Two folding blades hang on this hub, which locks by hand on a ring turning anticlockwise. Heights are from the motor's mounting face.

Ring: floor at 16.4 mm, bore 18.2 mm. From 73 degrees, and again every 120, it has anticlockwise: a lip of 36 degrees, underside 18.7 mm, bore 14.8; a catch of 18, underside 18.05, same bore; a ward of 17, same underside, bore 16.5; an open gap of 23; and a full-height stop of 26, bore 14.8. Its crown is at 19.6 mm. A 5 mm spring pushes the hub up from 21.6 mm.

The shaft is 2.97 mm across, up to 27 mm. Blade eyes, 8 mm across and 3 mm thick, turn on 2.95 mm pins 9.5 mm either side of it, starting at 23.6 mm. A cap sits at 26.8 mm and holds the pins' upper ends. Each blade pulls 230 N and folds 90 degrees both ways. Torque 0.1 N m, thrust 8 N; 1,000 a year.

The blade pull governs the top, and the ring's gaps govern the bottom.

Hub and cap share each pin, 115 N apiece. The hub's cheek is 2 mm thick: 115 / (2.95 x 2) = 19 MPa of direct bearing, and about 30 with the blade's root moment. Behind each hole 2.7 mm of nylon remains. The holes are drilled and reamed from solid, so that no knit line lies there. Glass-filled nylon, moulded, takes these loads at little weight.

A pillar 10.6 mm long and 3.2 mm high carries the cap. It stands 0.2 mm clear of the turning eyes and stops the folded blades. Its sides are cored.

Below, a 14.4 mm neck with a 1 mm wall passes the 14.8 mm lips. Three lugs, 34 degrees wide and 0.9 mm thick, lie under them and can be pressed down 1.4 mm to clear the catches. The clockwise half of each is cut back from 17.8 to 16.2 mm diameter to pass the ward.

CAD program (CadQuery, mm):

```python
"""Hub CCW."""

import math
import cadquery as cq

SIDES = (-1, 1)
SHAFT_D = 3
Z_LUG = 17.8
Z_LIP = 18.7
LUG_ANGLES = (90, 210, 330)
LUG_ARC = 34
KEY_ARC = LUG_ARC / 2
KEY_D = 16.2
HINGE_R = 9.5
HUB_W = 8.4
HUB_WAIST = 7.6
NECK_D, NECK_BORE, LUG_D = 14.4, 12.4, 17.8
Z_CHEEK = 21.6
Z_FORK = 23.6
Z_HUB_CAP = 26.8
PILLAR_L, PILLAR_POCKET = 2 * HINGE_R - HUB_W, (7.6, 1.2)
ROOF_T = 1
PIN_HOLE = 3


def turned(*profile):
    """A solid of revolution about z from corners (diameter, z)."""
    return (
        cq.Workplane("XZ")
        .polyline([(d / 2, z) for d, z in profile])
        .close()
        .revolve(360, (0, 0, 0), (0, 1, 0))
    )


def sector(bore, outside, start, arc, bottom, top):
    """Part of a ring, from the angle start over arc."""
    return (
        cq.Workplane("XZ")
        .center((bore + outside) / 4, (bottom + top) / 2)
        .rect((outside - bore) / 2, top - bottom)
        .revolve(arc, (-(bore + outside) / 4, 0, 0), (-(bore + outside) / 4, 1, 0))
        .rotate((0, 0, 0), (0, 0, 1), start)
    )


def hub_outline():
    """Two round ends, blended into a narrower middle."""
    end_r, blend_r = HUB_W / 2, 8
    x, y = PILLAR_L / 2 - 1, HUB_WAIST / 2 + blend_r
    dx, dy = x - HINGE_R, y
    heading = math.atan2(dy, dx) + math.asin((end_r + blend_r) / math.hypot(dx, dy))

    def blend(t):
        return x - blend_r * math.sin(t), y + blend_r * math.cos(t)

    end_x, end_y = HINGE_R + end_r * math.sin(heading), -end_r * math.cos(heading)
    start_x, start_y = blend(heading)
    mid_x, mid_y = blend((heading + math.pi) / 2)
    return (
        cq.Workplane("XY", origin=(0, 0, Z_CHEEK))
        .moveTo(0, HUB_WAIST / 2)
        .lineTo(x, HUB_WAIST / 2)
        .threePointArc((mid_x, mid_y), (start_x, start_y))
        .lineTo(end_x, end_y)
        .threePointArc((HINGE_R + end_r, 0), (end_x, -end_y))
        .lineTo(start_x, -start_y)
        .threePointArc((mid_x, -mid_y), (x, -HUB_WAIST / 2))
        .lineTo(0, -HUB_WAIST / 2)
        .mirrorY()
    )


hub = turned((NECK_BORE, Z_LUG), (NECK_D, Z_LUG), (NECK_D, Z_CHEEK + ROOF_T - 0.4), (NECK_D - 0.8, Z_CHEEK + ROOF_T),
             (0, Z_CHEEK + ROOF_T), (0, Z_CHEEK), (NECK_BORE - 0.2, Z_CHEEK))
for lug in LUG_ANGLES:
    hub = hub.union(sector(NECK_D - 0.4, KEY_D, lug - LUG_ARC / 2, LUG_ARC, Z_LUG, Z_LIP))
    hub = hub.union(sector(NECK_D - 0.4, LUG_D, lug - LUG_ARC / 2 + KEY_ARC, LUG_ARC - KEY_ARC, Z_LUG, Z_LIP))
hub = hub.union(hub_outline().extrude(Z_FORK - Z_CHEEK))

# the pillar carries the cap and stops the folding blades; its sides are cored
pillar = (
    cq.Sketch()
    .rect(PILLAR_L, HUB_WAIST)
    .push([(0, side * HUB_WAIST / 2) for side in SIDES])
    .rect(PILLAR_POCKET[0], 2 * PILLAR_POCKET[1], mode="s")
    .reset()
    .vertices(cq.selectors.BoxSelector((-PILLAR_L / 2, -3, -1), (PILLAR_L / 2, 3, 1)))
    .fillet(0.8)
    .reset()
)
hub = hub.union(
    cq.Workplane("XY", origin=(0, 0, Z_FORK))
    .placeSketch(pillar)
    .extrude(Z_HUB_CAP - Z_FORK, taper=1)
)

hub = hub.cut(turned((0, Z_CHEEK), (SHAFT_D + 0.4, Z_CHEEK), (SHAFT_D, Z_CHEEK + 0.2), (SHAFT_D, Z_HUB_CAP), (0, Z_HUB_CAP)))
hub = hub.cut(
    cq.Workplane("XY", origin=(0, 0, Z_CHEEK))
    .pushPoints([(side * HINGE_R, 0) for side in SIDES])
    .circle(PIN_HOLE / 2)
    .extrude(Z_FORK - Z_CHEEK)
)

result = hub
```
